When the outer column of a vineyard sprayer hits a post it swings back about this pin, which sticks out from a 12 mm steel plate with a 40.2 mm hole. The plate's outer face is the datum. The column turns on two flanged bushes of 40 mm bore, 108 mm over their flanges, and must be kept from sliding off but stay removable. Weight, spring and buffer together load the pin with up to 3 kN, 62 mm from the plate. The column's 36 kg hang 1.04 m below, and 0.5 g sideways adds 184 N m. Dust and spray are constant; 80 are needed a year.

The pin is a cantilever, worst at the plate's face: 3 kN x 62 mm is 186 N m, and with the sideways 184 N m it sees 370 N m. At 40 mm diameter that is 59 MPa, so plain S355 will do, and it welds well.

It is turned from bar in one piece. A 40 mm seat, 12 mm long, goes through the plate, with a 3 mm chamfer at the back for the weld. A collar, 60 by 8 mm, seats on the plate's face, sets the pin square and gives the first bush flange a face to run on. The journal is 108.6 mm long, so the flanges have 0.6 mm of end play. A hole for an M12 thread, 30 mm deep, takes a screw and washer in the free end. They clamp on the pin and not on the bushes.

CAD program (CadQuery, mm):

```python
"""Swing pin. z from the head plate's outer face."""

import cadquery as cq

BUSH_LIP = 4
KINGPIN_D = 40
HEAD_T = 12
SWING_BOSS_L = 100
SWING_COLLAR = (60, 8)

SWING_JOURNAL_L = SWING_BOSS_L + 2 * BUSH_LIP + 0.6

(collar, high), r = SWING_COLLAR, KINGPIN_D / 2
tip = high + SWING_JOURNAL_L

result = (
    cq.Workplane("XZ")
    .polyline([(0, -HEAD_T), (r - 3, -HEAD_T), (r, 3 - HEAD_T), (r, 0), (collar / 2, 0), (collar / 2, high), (r - 0.08, high), (r - 0.08, tip - 1), (r - 1.08, tip), (0, tip)])
    .close()
    .revolve(360, (0, 0), (0, 1))
    .cut(cq.Workplane("XY", origin=(0, 0, tip - 30)).circle(12 / 2).extrude(30))
)
```
